An optical code disc has to run true on the rear end of a motor shaft, at up to 2,000 rpm. Design what carries it; 20,000 a year.

Measure from the shaft's shoulder, where the part will stop. Behind it the shaft is 6.34 mm across and 8.5 mm long, with a flat 0.5 mm deep from 1.5 mm to the end. The shoulder itself is 8 mm across.

The disc is polyester film, 25.4 mm outside, 12 mm bore and 0.18 thick. Its front face must lie 2 mm behind the shoulder, within 0.05. It has 1,000 lines on an 11 mm radius, read as 4,000 counts, and it is centred under a camera before it is fixed. The reader's fork reaches in to 8.5 mm from the axis. The part must come off again for service. Load is only the disc's own inertia, and the air is dry.

One count is 0.09 degrees. A track 0.01 mm off centre on an 11 mm radius already reads 0.05 degrees wrong, so bore, disc seat and flange must be true to each other. I turn all three in one chucking from 6061-T6 bar.

The flange is 2 mm thick, which sets the disc's height directly from the shaft's shoulder. At 15 mm across it gives the film a 1.5 mm wide ring to be bonded on and stays 1 mm inside the reader's fork. The seat behind it is 11.96 mm, 0.04 under the disc's bore, so the track can be moved to centre before the glue sets.

The body runs the full 8.5 mm of the shaft, for a long grip on a 6.35 mm bore. An M2.5 set screw 5.5 mm from the front lands on the shaft's flat, so it can't raise a burr on the round seat and the hub slides off again. The bore's front edge and the rear edges are chamfered.

The model, in FreeCAD:

```python
"""Disc hub."""

import FreeCAD as App
import Part
from FreeCAD import Vector

LEAD_IN = 0.3
STUB_D = 6.35  # 1/4 inch encoder shaft
DISC_BORE = 12
HUB_FLANGE_D, HUB_FLANGE, HUB = 15, 2, 8.5
HUB_D = DISC_BORE - 0.04  # room to centre the track before the glue sets
SET_SCREW_M = 2.5
SET_SCREW_Z = 5.5

hub = Part.makeCylinder(HUB_FLANGE_D / 2, HUB_FLANGE)
hub = hub.fuse(Part.makeCylinder(HUB_D / 2, HUB))
hub = hub.cut(Part.makeCylinder(STUB_D / 2, HUB + 2, Vector(0, 0, -1))).removeSplitter()

rims = [e for e in hub.Edges if isinstance(e.Curve, Part.Circle)]
top = [e for e in rims if abs(e.CenterOfMass.z - HUB) < 0.01]
bottom_bore = [
    e for e in rims
    if abs(e.CenterOfMass.z) < 0.01 and abs(e.Curve.Radius - STUB_D / 2) < 0.01
]
hub = hub.makeChamfer(LEAD_IN, top + bottom_bore)

set_screw = Part.makeCylinder(
    SET_SCREW_M / 2, HUB_D, Vector(0, 0, SET_SCREW_Z), Vector(1, 0, 0)
)
hub = hub.cut(set_screw)

result = hub
Part.show(result)
```
